Near the front of a robot's welding torch, this part holds the contact tip, feeds it with current and releases the shielding gas.

Datum: the neck's front face; distances run forward.
- Neck: 16 mm outside, with an M12 × 1 internal thread 16 mm deep behind the datum.
- Insulator: M12 × 1 internal thread from 3 to 47 mm; it screws on from the front against a shoulder.
- Contact tip: M6 stud 7 mm long, with its shoulder at 70 mm.
- Gas nozzle: 15 mm bore round the part beyond the insulator.
- A 3.5 mm wire liner runs through to the tip's rear end, with the gas round it.
- 15 l/min of gas must leave into the nozzle, between insulator and tip.
- 350 A at 60% duty; heat from the arc.
- Tips are changed often.
- 500 a year.

Everything here lies on one axis and most of it is thread, so the part is turned from C360 brass bar, which conducts and cuts threads cleanly.

A 16 mm collar, 3 mm thick, seats on the neck and stops the insulator. Behind it is a 14 mm M12 × 1 stud; ahead, the same thread runs to 40 mm. Each has a 2 mm relief, so that both neighbours reach the collar.

The front is 10 mm in diameter, which leaves a 2.5 mm ring for gas inside the nozzle. It is tapped M6 for 10 mm.

The bore is 5 mm. Round the liner that leaves π/4 × (5² − 3.5²) = 10 mm² for gas. One 2.5 mm cross hole at 50 mm makes two ports with the same total area, just clear of the insulator. At the ports, about 46 mm² of brass carries 350 A, 7.5 A/mm²; heating there is to be tested.

The front has two milled flats, 8 mm across, from 53 to 60 mm, which are reached with the nozzle off. Without them the part has nothing for a spanner to grip: it can't be tightened properly in the neck, and a stuck tip may unscrew it. They leave 51 mm² of brass, more than at the ports.

The part in CadQuery (millimetres):

```python
"""Tip holder. Forward is -Z, and the neck's front face lies at Z = -62."""

import math
import cadquery as cq

NECK_D = 16
NECK_END = 62
TIP_THREAD = (12, 1)
FINE_RELIEF = (1.6, 2)
TIP_Z = -132
TIP_BORE = 5
STUD_END = 14 - NECK_END
INSULATOR_NUT = (-102, -NECK_END - 3)


def threaded(thread, end, shoulder):
    """The outline of a fine thread from its chamfered end, through its relief, to a shoulder."""
    r, under, relief = thread[0] / 2, (thread[0] - FINE_RELIEF[0]) / 2, shoulder + math.copysign(FINE_RELIEF[1], end - shoulder)
    return [(r - 0.7, end), (r, end + math.copysign(0.7, shoulder - end)), (r, relief), (under, relief), (under, shoulder)]


TIP_HOLDER = [
    (TIP_BORE / 2, TIP_Z), (5 - 0.5, TIP_Z), (5, TIP_Z + 0.5), (5, INSULATOR_NUT[0]),
    *threaded(TIP_THREAD, *INSULATOR_NUT),
    (NECK_D / 2 - 0.3, INSULATOR_NUT[1]), (NECK_D / 2, INSULATOR_NUT[1] + 0.3),
    (NECK_D / 2, -NECK_END - 0.3), (NECK_D / 2 - 0.3, -NECK_END),
    *threaded(TIP_THREAD, STUD_END, -NECK_END)[::-1],
    (TIP_BORE / 2, STUD_END),
]

body = cq.Workplane("XZ").polyline(TIP_HOLDER).close().revolve(360, (0, 0, 0), (0, 1, 0))

# contact tip
contact_tip = cq.Workplane("XY", origin=(0, 0, TIP_Z)).circle(6 / 2).extrude(10)

# gas ports
gas_ports = cq.Workplane("YZ", origin=(0, 0, -112)).circle(2.5 / 2).extrude(5.5, both=True)

# 8 across, for a spanner, between the gas ports and the tip's thread
spanner_flats = (
    cq.Workplane("XY", origin=(0, 0, TIP_Z + 10))
    .pushPoints([(-5, 0), (5, 0)])
    .rect(2, 10)
    .extrude(7)
)

result = body.cut(contact_tip).cut(gas_ports).cut(spanner_flats)
```
